In the floor of a test tube rack, eight lengthwise wires carry the tubes. They need support from below at intervals; this part is one such crosswise support.

Datum: the mid-line of the floor, at the height of the rim wire's axis.

- The rim's long sides are round steel wires, 3.2 mm thick, with axes at y = ±48.4 mm and height 0. The part rests on both.
- The eight floor wires are 1.8 mm thick, run square to the part, and lie at y = ±7.6, ±16, ±31.2 and ±39.6 mm, with axes at height 2.2 mm.
- Each floor wire presses down with 1 N in overload. No lasting bend is allowed.
- The bench is 3 mm below datum, and the part must not touch it.
- Nothing may stand out more than 0.5 mm past the rim's outer faces at y = ±50 mm.
- Bath water, cleaning agents and steam at 121 °C reach it.

Make 80,000 a year.

This is a small beam over a 96.8 mm span. With free ends, eight loads of 1 N give 4 x 48.4 - (7.6 + 16 + 31.2 + 39.6) = 99 N·mm. Mild steel wire of 1.8 mm sees 173 MPa against a yield of 235 MPa; 1.6 mm wire would reach 247 MPa and bend.

The wire is straightened, cut to 100 mm and left straight, so its ends finish flush with the rim. Resistance welding sets its height: it sinks 1.0 mm at the rim, which puts its axis 1.5 mm above datum, just 0.7 mm below the floor wires.

At each crossing the tie gives up 0.55 mm of its top. The floor wire fills that hollow, and it lies on the side in compression, so the beam is not notched in tension. The displaced metal forms pads 3.8 mm across at the crossings and 3 mm at the ends. An epoxy coat, baked on after welding, keeps water off the steel.

CAD program (CadQuery, mm):

```python
"""Floor tie, drawn along x, which is the brief's y. The origin is on the tie's own axis, 1.5 mm above the brief's datum."""

import cadquery as cq

HEAVY_D = 3.2  # frames and posts
LIGHT_D = 1.8  # grids and floor: two straight cut lengths, which end flush with the frame's outline
WIDTH = 100  # outside
ROWS = 4
PITCH = 23.6
SLOT = 8.4  # between the centres of the two floor wires that seat a row of tubes
MESH_SETDOWN = 1.1  # light wires give half each, and cross so nearly flush that both layers land on the frame
LONG_SETDOWN = 0.3  # a long wire on the frame, which stays round because the light wire heats first
FLASH_D, FLASH_H = 3.8, 1.4  # the pad of metal squeezed out round a crossing
END_FLASH_D = 3  # and round a short wire's end
LAYER_RISE = LIGHT_D - MESH_SETDOWN  # long wire on short wire
LONG_RISE = (HEAVY_D + LIGHT_D) / 2 - LONG_SETDOWN  # long wire on frame
SHORT_RISE = LONG_RISE - LAYER_RISE  # short wire on frame


def spaced(count, pitch):
    """Even places about the middle."""
    return [(n - (count - 1) / 2) * pitch for n in range(count)]


FLOOR_YS = [row + side for row in spaced(ROWS, PITCH) for side in spaced(2, SLOT)]


def weld_seat(d, rise):
    """The hollow in a wire along x, where an equal wire crosses it at that height and the two meet half way."""
    return (
        cq.Workplane("XZ", origin=(0, 0, rise))
        .cylinder(2 * d, d / 2)
        .cut(cq.Workplane("XY").box(d, 2 * d, abs(rise)))
    )


def flash(d):
    """A round pad of squeezed-out metal."""
    return cq.Workplane("XY").cylinder(FLASH_H, d / 2).edges("%CIRCLE").fillet(FLASH_H / 3)


def crossing_flash(rise):
    """A light wire's own half of the pad, which fills the corners beside the wire that crosses above it."""
    upper_half = cq.Workplane("XY", origin=(0, 0, rise / 2)).box(
        2 * FLASH_D, 2 * FLASH_D, FLASH_H, centered=(True, True, False)
    )
    crossing_wire = cq.Workplane("XZ", origin=(0, 0, rise)).cylinder(2 * FLASH_D, LIGHT_D / 2)
    return flash(FLASH_D).translate((0, 0, rise / 2)).cut(upper_half).cut(crossing_wire)


length = WIDTH
crossings = FLOOR_YS
rise = LAYER_RISE
over_frame = SHORT_RISE
end_flash = flash(END_FLASH_D)

seat, corners, ends = weld_seat(LIGHT_D, rise), crossing_flash(rise), spaced(2, length - HEAVY_D)
frame_wire = cq.Workplane("XZ", origin=(0, 0, -over_frame)).cylinder(2 * HEAVY_D, HEAVY_D / 2)

wire = cq.Workplane("YZ").cylinder(length, LIGHT_D / 2)
for x in crossings:
    wire = wire.cut(seat.translate((x, 0, 0))).union(corners.translate((x, 0, 0)))
for x in ends:
    wire = wire.union(end_flash.translate((x, 0, 0))).cut(frame_wire.translate((x, 0, 0)))

result = wire
```
